To tighten a waist belt, the wearer pulls the loose tail of a 38 mm webbing strap with one finger, at about 50 N, and the tail needs a grip for that. Taking the tail's end as datum: toward the buckle, tail and strap, each 1.2 mm thick, lie 2.4 mm apart; the other way, the strap runs straight for 3 mm and then bends round the hip at a radius of 67 mm. A loose loop, 38.4 x 6.4 mm inside, must slide over strap, tail, grip and a 1.2 mm sewn patch together. It is used outdoors with cold or wet hands, and 20,000 are needed a year.

A stiff grip would stand off the hip where the strap bends, so I cut this one from EPDM sheet, which follows the curve and isn't slippery when wet. At 2.4 mm it fills the space between tail and strap. The stack in the loop is then 1.2 + 2.4 + 1.2 + 1.2 = 6.0 mm, and 6.4 is open.

The tab is 38 mm wide, like the webbing, and 60 long. The first 15 mm go under the tail, where it is sewn through the patch. The far end is a half circle round a 21 mm finger hole, with 8.5 mm of rubber left on each side. At 50 N that is 50 / (2 x 8.5 x 2.4) = 1.2 MPa, low for this rubber. It is cut flat and takes its bend from the strap.

CAD program (FreeCAD, mm):

```python
"""Strap tab. The pull tab on the strap's tail, with its finger ring.

Drawn as worn on the left: x runs to the wearer's left from the buckle's middle, y backward from the hip axis, z up from the strap's middle.
The tail's end is at x = 97, its inner face at y = -152.6."""

import math
import FreeCAD as App
import Part
from FreeCAD import Vector


def polar(radius, angle):
    return radius * math.cos(math.radians(angle)), radius * math.sin(math.radians(angle))


STRAP_T = 1.2
STRAP_W = 38
WING_R = 260
WING_X = 176
WING_Y = -22
FRONT_Y = -149
BUCKLE_BAR_X = 27
TAB_FROM = 82
TAB_L = 60
TAB_T = 2.4
TAB_HOLE_D = 21


def off_wing(y, layer):
    """The place and the heading, backward, at y on a layer of the wing: the belt's part on the hip, to which the strap is sewn."""
    angle = math.degrees(math.asin((y - WING_Y) / (WING_R + layer)))
    return WING_X - WING_R + polar(WING_R + layer, angle)[0], 90 + angle


def front_strap_run():
    """The radius of the strap's bend forward of the wing, and the straight from there to the buckle's bar."""
    x, heading = off_wing(-88, 0)
    dx, dy = polar(-14, heading - 1.5)
    turn = heading - 1.5
    radius = (-88 + dy - FRONT_Y) / (1 - math.cos(math.radians(turn)))
    straight = x + dx - radius * math.sin(math.radians(turn)) - BUCKLE_BAR_X
    return radius, straight


strap_r, straight = front_strap_run()
TAB_FLAT, TAB_R = BUCKLE_BAR_X + straight - TAB_FROM, strap_r + STRAP_T + TAB_T
TAB_Y = FRONT_Y - STRAP_T - TAB_T

UP = Vector(0, 0, 1)
CENTRE = Vector(TAB_FROM + TAB_FLAT, TAB_Y + TAB_R, 0)  # of the tab's bend
END_ANGLE = math.degrees((TAB_L - TAB_FLAT) / TAB_R)
HOLE_ANGLE = math.degrees((TAB_L - TAB_FLAT - STRAP_W / 2) / TAB_R)


def bend(width, start, end):
    """A piece of the tab's bend, between two angles from the flat's end."""
    x, y, z = CENTRE.x, TAB_Y, width / 2
    section = Part.Face(Part.makePolygon([
        Vector(x, y, -z),
        Vector(x, y + TAB_T, -z),
        Vector(x, y + TAB_T, z),
        Vector(x, y, z),
        Vector(x, y, -z),
    ]))
    return section.revolve(CENTRE, UP, end - start).rotated(CENTRE, UP, start)


def round_plug(radius):
    """A plug round the finger hole's middle: a circle seen square to the tab's face, with its sides square to the bend."""
    angles = range(0, 361, 10)
    wires = []
    for depth in (TAB_R - 3 * TAB_T, TAB_R + TAB_T):
        points = []
        for angle in angles:
            across, up = polar(radius, angle)
            slope = math.tan(math.asin(across / TAB_R))
            points.append(CENTRE + Vector(depth * slope, -depth, up))
        points[-1] = points[0]
        curve = Part.BSplineCurve()
        curve.interpolate(Points=points, Parameters=[angle / 360 for angle in angles])
        wires.append(Part.Wire([curve.toShape()]))
    return Part.makeLoft(wires, True, True).rotated(CENTRE, UP, HOLE_ANGLE)


flat = Part.makeBox(TAB_FLAT, TAB_T, STRAP_W, Vector(TAB_FROM, TAB_Y, -STRAP_W / 2))
curved = bend(STRAP_W, 0, HOLE_ANGLE)
# The round end is cut off square where the tab's length runs out
tip = bend(2 * STRAP_W, HOLE_ANGLE, END_ANGLE).common(round_plug(STRAP_W / 2))

tab = flat.multiFuse([curved, tip]).removeSplitter()
result = tab.cut(round_plug(TAB_HOLE_D / 2))
Part.show(result)
```
